- Closes the right-hand track, seen from the front, at the head of a lift's moving column, and carries a block that stops the carriage below it.
- Datum: the column's centre plane (x), its back (v) and its top edge (z).
- The track's side wall spans x = 90 to 96. Its flanges span v = 56 to 62 and 112 to 118.
- The steel stop block lies against the wall, from x = 54 to 90, 28 wide about v = 95, and from the top edge to 40 below.
- An M12 bolt passes through wall and block at v = 95, z = -20. A 12 mm sleeve on it ends at x = 42, where this part must back it and seat the nut.
- The carriage pushes the block up with about 3.9 kN.
- A neighbouring column stands behind v = 54. The carriage runs ahead of the column, with a fin inside the track at x = 61 to 67, from v = 64, that meets the block. It rises to z = -40.
- Rain and dust. 1,500 a year.

One sheet can cover the track and back the bolt. It is 5 mm S235, laser cut, bent twice, tumbled, welded to the block and powder coated.

The top lies on the column's edges from v = 56, which leaves 2 mm to the column behind. On the inner side a skirt turns down at x = 37 to 42 and has a 13 mm hole for the bolt. The sleeve is thus clamped between skirt and block, and the bolt is held at both ends.

A second skirt turns down in front. Its bend begins beyond the flange, so the flat seats fully and the inner radius doesn't ride on the edge. Both skirts end 36 mm down, 4 mm above the risen carriage. The front skirt starts 2 mm clear of the inner bend, so the corner needs neither a notch weld nor a special tool.

The part in CadQuery (millimetres):

```python
"""Far cap: the right-hand one, seen from the front. The origin is the brief's datum, and v runs along -y."""

import cadquery as cq

AHEAD = (0, -1, 0)
NEAR = (-1, 0, 0)
CLEAR = {6: 6.6, 8: 9, 10: 11, 12: 13}  # clearance holes for bolts
THIN, THICK, HEAVY = 5, 6, 8  # plate
BEND_R = {2: 2, THIN: 5, THICK: 8, HEAVY: 8}  # inner bend radius for each thickness
MAST_W, PITCH, SECTION_GAP = 192, 64, 2
FIN_L = 56
LIP_V = FIN_L + PITCH - SECTION_GAP
UP_STOP_H = 40
CAP_X, CAP_V, CAP_SKIRT = 37, 79, 36
ANCHOR_V = 95


def strip(plane, start, end, t):
    """The section of sheet that runs level from start and is bent down at end, its outer face."""
    r = BEND_R[t]
    way = 1 if end > start else -1
    bend = end - way * (r + t)
    return (
        cq.Workplane(plane)
        .moveTo(start, t)
        .lineTo(bend, t)
        .tangentArcPoint((end, -r), relative=False)
        .lineTo(end, -CAP_SKIRT)
        .lineTo(end - way * t, -CAP_SKIRT)
        .lineTo(end - way * t, -r)
        .tangentArcPoint((bend, 0), relative=False)
        .lineTo(start, 0)
        .close()
    )


inner, front = CAP_X + THIN + BEND_R[THIN] + 2, LIP_V + BEND_R[THIN] + THIN

side_plane = cq.Plane(origin=(0, -CAP_V, 0), xDir=(1, 0, 0), normal=AHEAD)
front_plane = cq.Plane(origin=(inner, 0, 0), xDir=AHEAD, normal=NEAR)

side_skirt = strip(side_plane, MAST_W / 2, CAP_X, THIN).extrude(LIP_V - 2 - CAP_V)
front_skirt = strip(front_plane, FIN_L, front, THIN).extrude(-(MAST_W / 2 - inner))

anchor_hole = (
    cq.Workplane("YZ", origin=(CAP_X, -ANCHOR_V, -UP_STOP_H / 2))
    .circle(CLEAR[12] / 2)
    .extrude(THIN)
)

result = side_skirt.union(front_skirt).cut(anchor_hole)
```
